On top of a robot's elbow is a machined pad, 84 mm wide, that has to carry a feeder rail 116 mm wide; this support goes between them. The datum is the pad's face, with a lifting thread on its centre line. Four M6 threads are 28 mm to each side of that line, 17 mm ahead of the lifting thread and 33 mm behind it. The pad runs from 33 mm ahead to 49 mm behind. Under it the elbow is a barrel of 95 mm radius, whose axis is 98 mm below the pad. A bracket under the rail begins 113 mm behind the lifting thread. An M12 eye bolt with its 30 mm collar must still go in when the support is on. The load is 10 kg, taken at three times its weight. Yearly need: 300.

The rail overhangs the pad by 16 mm on each side, so the support must be stiff across its width. I make it a U of 3 mm S235, laser cut and bent, as wide as the rail at 116 mm.

Half of the 300 N on one edge bends the plate by 150 x 16 = 2,400 N mm. Over the pad's 82 mm of length the modulus is 82 x 3² / 6 = 123 mm³, which gives about 20 MPa.

The legs point down and are 20 mm high overall. They stiffen the part behind the pad, where nothing supports it, and still clear the barrel by about 3 mm. The piece is 142 mm long and ends 6 mm short of the bracket under the rail.

Four 6.6 mm holes match the pad, so one set of screws can hold both rail and riser. A 38 mm hole lets the eye bolt's collar seat on the pad itself and not on sheet metal.

The part in CadQuery (millimetres):

```python
"""Riser. z = 0 is the barrel's axis, 98 mm below the pad's face; the lifting thread is at x = 0, y = -143, and -Y is ahead."""

import cadquery as cq

CLEAR = {3: 3.4, 4: 4.5, 5: 5.5, 6: 6.6, 8: 9, 10: 11, 12: 13.5, 16: 18}

TOP_PAD = 98
RISER_SCREWS = [(-28, -160), (-28, -110), (28, -160), (28, -110)]
EYE_AT = (0, -143)
EYE_ROOM = 38
RISER_T, RISER_HALF, RISER_Y, RISER_LEG = 3, 58, (-178, -36), 20
RAIL_LOW = TOP_PAD + RISER_T


def block(half, top, r):
    """A block from the tips of the legs up to a level, with its long top edges rounded."""
    low = RAIL_LOW - RISER_LEG
    return (
        cq.Workplane("XY", origin=(0, RISER_Y[0], low))
        .box(2 * half, RISER_Y[1] - RISER_Y[0], top - low, centered=(True, False, False))
        .edges("|Y and >Z")
        .fillet(r)
    )


result = (
    block(RISER_HALF, RAIL_LOW, 2 * RISER_T)
    .cut(block(RISER_HALF - RISER_T, TOP_PAD, RISER_T))
    .faces(">Z")
    .workplane(origin=(0, 0, RAIL_LOW))
    .pushPoints(RISER_SCREWS)
    .hole(CLEAR[6])
    .faces(">Z")
    .workplane(origin=(0, 0, RAIL_LOW))
    .pushPoints([EYE_AT])
    .hole(EYE_ROOM)
)
```
